The last idle gear of a miniature servo runs on a fixed 0.8 mm steel pin and drives the output wheel. It rests at z 0 on the gear below and has a ceiling at z 5.1; its driver, an 8-tooth pinion (module 0.3, shift 0.45), works up to z 1.8, and the 19-tooth output wheel (module 0.3, shift 0.4) stands from z 1.95 to 4.9, both on one axis 4.3 mm away. The steps are 2.5 and 2.375 to 1 with 20 degree teeth, and at stall it passes 27 mN m either way, which after a 7% loss to friction puts 19.5 N on the output teeth. The case is 6.82 mm round at the bottom but closes to about 3.45 mm above z 2.7; grease is light, the air -15 to 60 °C, and the yearly need 300,000.

Both neighbours share one axis, so wheel and pinion must sit one above the other: 20 teeth up to z 1.75, then 8 teeth up to 4.9. This lets the pinion use the output wheel's full 2.95 mm face.

That width is what makes plastic possible. With a form factor near 0.48, 19.5 / (2.95 x 0.3 x 0.48) gives 46 MPa in the pinion. The wheel's thinner teeth see 8.7 / (1.75 x 0.3 x 0.32) = 52 MPa. Nylon weakens as it takes up moisture. Acetal yields at about 65 MPa at room temperature, but at 60 °C only at about 45 MPa, and a stall there would overload both sets of teeth, the wheel's by 7 MPa. So I chose unfilled PEEK, which still yields above 70 MPa at 60 °C and leaves the wheel's teeth at least 18 MPa in hand. It costs many times as much as acetal, but the gear holds only 0.08 g of it. The mould runs at about 180 °C, so that the thin teeth crystallise, and is cut for PEEK's shrinkage; the model below gives the finished sizes.

The pinion has a shift of 0.6 for thick feet and leaves 0.59 mm of wall round the bore, enough for PEEK to fill. It is 3.26 mm across and fits the narrow upper room.

One moulding makes both sets of teeth. A 0.1 mm land on top takes the thrust, with 0.1 mm of end play. Gate marks are sunk in wells in the underside.

CAD program (build123d, mm):

```python
"""Fourth gear, of unfilled PEEK, standing on z = 0 as in the brief; DECK_Z, LEVELS and LOBE_Z are heights over the case's base."""

import math
from collections import namedtuple
from build123d import *

THIN_WALL = 0.7  # of the case, over this gear's pinion
LEAD_IN, FINE_LEAD_IN = 0.3, 0.15  # the fine one where a wall or bearing is too small for more
END_PLAY = 0.1  # of each gear stack, pin and trapped part, so that the seams always close
DECK_Z = 11.6  # top of the gear deck
OUTPUT_X = -5.9
INNER_X = OUTPUT_X + 4.3
LOBE_Z = 19.5
LOBE_UNDER = LOBE_Z - THIN_WALL
Teeth = namedtuple("Teeth", "module count shift addendum")
CompoundGear = namedtuple("CompoundGear", "x z wheel face pinion")  # z: the wheel's free face
PRESSURE_ANGLE, BACKLASH = 20, 0.02
DEDENDUM, ROOT_ROUND = 1.25, 0.35  # in modules, with a full round root
WHEEL_GAP, NOSE_H = 0.2, 0.1  # between wheels that overlap, and the thrust land on the pinions of the second to fourth gears
FACES = (0.55, 1.0, 1.75, 2.95)  # of the second, third, fourth and output wheel: they grow with the torque
LEVELS = [DECK_Z + FINE_LEAD_IN + sum(FACES[:k]) + k * WHEEL_GAP for k in range(len(FACES))]
FOURTH = CompoundGear(INNER_X, LEVELS[2], Teeth(0.3, 20, -0.09, 1), FACES[2], Teeth(0.3, 8, 0.6, 0.84))
GATES, GATE_WELL_D, GATE_WELL_H, GATE_RING = 3, 0.9, 0.25, 0.7  # wells that sink the gate marks, on a ring of 0.7 of the root circle
RUN_PLAY = 0.03
PIN_D = 0.8
ON_BASE = (Align.CENTER, Align.CENTER, Align.MIN)


def polar(radius, angle):
    return radius * math.cos(math.radians(angle)), radius * math.sin(math.radians(angle))


def root_radius(teeth):
    return teeth.module * (teeth.count / 2 - DEDENDUM + teeth.shift)


def tip_radius(teeth):
    return teeth.module * (teeth.count / 2 + teeth.addendum + teeth.shift)


def gate_radius(wheel):
    return GATE_RING * root_radius(wheel)


def gate_places(wheel):
    return PolarLocations(gate_radius(wheel), GATES)


def gear_outline(teeth, first_tooth):
    """Involute spur teeth with profile shift; one tooth points along first_tooth (degrees)."""
    module, count, shift, _ = teeth
    pressure = math.radians(PRESSURE_ANGLE)
    pitch = module * count / 2
    base, root = pitch * math.cos(pressure), root_radius(teeth)
    foot = max(root + module * ROOT_ROUND, base)
    thickness = module * (math.pi / 2 + 2 * shift * math.tan(pressure)) - BACKLASH / 2

    def half(radius):
        roll = math.acos(base / radius)
        return math.degrees(thickness / (2 * pitch) + math.tan(pressure) - pressure - math.tan(roll) + roll)

    low, high = (math.sqrt(r * r - base * base) for r in (foot, tip_radius(teeth)))
    flank, step = [math.hypot(base, low + (high - low) * k / 4) for k in range(5)], 360 / count
    side, other = ([polar(r, way * half(r)) for r in flank] for way in (1, -1))
    with BuildLine(mode=Mode.PRIVATE) as tooth:
        for points in (side, other):
            ThreePointArc(*points[:3])
            ThreePointArc(*points[2:])
        Line(side[-1], other[-1])
        ThreePointArc(side[0], polar(root, step / 2), polar(foot, step - half(foot)))
    with BuildSketch(mode=Mode.PRIVATE) as outline:
        make_face([edge.rotate(Axis.Z, first_tooth + k * step) for k in range(count) for edge in tooth.edges()])
    return outline.sketch


def pinion_teeth(teeth, first_tooth, height):
    """A pinion standing on z = 0, its teeth chamfered at the end that slides into mesh."""
    end = tip_radius(teeth) - FINE_LEAD_IN
    with BuildPart(mode=Mode.PRIVATE) as pinion:
        extrude(gear_outline(teeth, first_tooth), height, dir=(0, 0, 1))
        Cone(end + height, end, height, align=ON_BASE, mode=Mode.INTERSECT)
    return pinion.part


def lead_in(at, d, way, size=LEAD_IN):
    """The countersink at the mouth of a bore; way is +1 for a mouth that looks up."""
    return Pos(at) * Solid.make_cone(d / 2 + size, d / 2, size, Plane(origin=(0, 0, 0), z_dir=(0, 0, -way)))


def gate_wells(wheel):
    """Wells in a wheel's face at z = 0, in which the marks of the gates lie below the running face."""
    with BuildPart(mode=Mode.PRIVATE) as wells:
        with gate_places(wheel):
            Cone(GATE_WELL_D / 2, GATE_WELL_D / 2 - GATE_WELL_H / 2, GATE_WELL_H, align=ON_BASE)
    return wells.part


gear = FOURTH
end = LOBE_UNDER - END_PLAY
axle_d = PIN_D
driver_side = 180
driven_side = 180
nose = NOSE_H

height = abs(end - gear.z)
with BuildPart() as part:
    extrude(gear_outline(gear.wheel, driver_side + 180 / gear.wheel.count), gear.face, dir=(0, 0, 1))
    add(pinion_teeth(gear.pinion, driven_side, height - nose))
    Cylinder(root_radius(gear.pinion) - BACKLASH, height, align=ON_BASE)
    Hole((axle_d + RUN_PLAY) / 2)
    add([lead_in((0, 0, 0), axle_d + RUN_PLAY, -1, FINE_LEAD_IN), gate_wells(gear.wheel)], mode=Mode.SUBTRACT)

result = part.part
```
